A 3.2 mm capillary enters a waste cap through a soft PTFE port, and this part has to seal it there and hold it against a 10 N pull. From the cap's top face down, the port has full 1/4-28 UNF thread to 7.1 mm, then a 5.5 mm bore to a floor at 10 mm. A 30° conical seat starts there at 5.3 mm diameter and leads into a 3.3 mm through bore. Fingers tighten it, with up to 0.4 N m, and the next port is 10.3 mm away between centres. The capillary must slide through freely until then. Solvents include methanol and acetonitrile; 9,000 pieces are needed a year.

One piece does both jobs: a hollow screw whose lower end is the ferrule. The ferrule tapers from 5.3 to 4.2 mm over 2.4 mm, about 26°, so in the 30° seat its tip closes first. The bore there is 3.25 mm, 0.05 mm over the capillary, and 0.68 mm of travel can close it by 0.36 mm. The thread ends at 6.2 mm, so after that travel it is still within full thread. No notch crosses the thread: one 0.48 mm deep at the cap's top face would serve nothing, and its square end would lead as the screw is tightened and could scrape the soft port.

The torque passes through a thread root of 5.4 mm over a 3.45 mm bore, at 15.5 MPa in shear. PFA would yield; ETFE, near 16 MPa, just holds, which a test must confirm.

It is injection moulded, split lengthwise, with a cup round the ferrule so that no parting line crosses the seal. The 6.8 mm head leaves 3.5 mm to its neighbour. Its four flutes sit at 45° to the split and draw without undercut. A 4.3 mm funnel guides the capillary in.

The part in CadQuery (millimetres):

```python
"""Fitting. Hollow screw, 1/4-28 UNF; its seat closes the ferrule on the capillary."""

from math import radians, tan
import cadquery as cq

UNF_D, UNF_ROOT, UNF_PITCH = 6.35, 5.4, 0.907  # 1/4-28 UNF
BORE_DRAFT = 0.6
LEAD = 0.5
PORT_DEPTH = 10
SEAT_D = 5.3
SEAT_ANGLE = 30
FITTING_H, KNOB_D, KNOB_H, KNOB_EDGE = 8.3, 6.8, 5.2, 0.5
FLUTE_COUNT, FLUTE_D, FLUTE_DEPTH = 4, 3, 0.55
NECK_D, NECK_H, FUNNEL_D, FUNNEL_H = 5.6, 0.7, 4.3, 1
FITTING_THREAD, FERRULE_D, FERRULE_BORE, FERRULE_CONE, TIP_D = 6.2, SEAT_D, 3.25, 2.4, 4.2
VEE_TURNS, VEE_ROOT, VEE_MOUTH = 3, 0.16, 0.82
FERRULE_Z = -FITTING_THREAD - LEAD
TIP_DEPTH = PORT_DEPTH + (SEAT_D - TIP_D) / 2 / tan(radians(SEAT_ANGLE / 2))


def lean(height, angle):
    return height * tan(radians(angle))


def ferrule():
    """Outline from the ferrule's tip to the start of the thread. It is slimmer than its seat, so that the tip closes first."""
    points = [(TIP_D, -TIP_DEPTH), (FERRULE_D, FERRULE_CONE - TIP_DEPTH), (FERRULE_D, FERRULE_Z), (UNF_D, -FITTING_THREAD)]
    return [(d / 2, z) for d, z in points]


knob_z = FITTING_H - KNOB_H
neck_z = knob_z - NECK_H
flank = (UNF_D - NECK_D) / 2 * tan(radians(30))
fitting = (
    cq.Workplane("XZ")
    .polyline([
        (FERRULE_BORE / 2, -TIP_DEPTH), *ferrule(), (UNF_D / 2, neck_z - flank),
        (NECK_D / 2, neck_z), (NECK_D / 2, knob_z - KNOB_EDGE / 2), (KNOB_D / 2, knob_z + KNOB_EDGE / 2),
        (KNOB_D / 2, FITTING_H - KNOB_EDGE), (KNOB_D / 2 - KNOB_EDGE, FITTING_H),
        (FUNNEL_D / 2, FITTING_H), (FERRULE_BORE / 2 + lean(FITTING_H - FERRULE_Z, BORE_DRAFT), FITTING_H - FUNNEL_H),
        (FERRULE_BORE / 2, FERRULE_Z),
    ])
    .close()
    .revolve(360, (0, 0, 0), (0, 1, 0))
)

# The turns of the thread that stand above the cap's top face (z = 0); the rest is drawn plain
turn = cq.Wire.makeHelix(UNF_PITCH, UNF_PITCH, UNF_D / 2)
root, mouth = UNF_ROOT / 2, UNF_D / 2 + 0.05
vee = [(root, -VEE_ROOT / 2), (mouth, -VEE_MOUTH / 2), (mouth, VEE_MOUTH / 2), (root, VEE_ROOT / 2)]
groove = cq.Workplane("XZ").polyline(vee).close().sweep(turn, isFrenet=True)
for k in range(VEE_TURNS):
    fitting = fitting.cut(groove.translate((0, 0, (k - 0.5) * UNF_PITCH)))

# Flutes between the four lobes of the head
flutes = (
    cq.Workplane("XY", origin=(0, 0, neck_z))
    .polarArray((KNOB_D + FLUTE_D) / 2 - FLUTE_DEPTH, 45, 360, FLUTE_COUNT)
    .circle(FLUTE_D / 2)
    .extrude(FITTING_H)
)

result = fitting.cut(flutes)
```
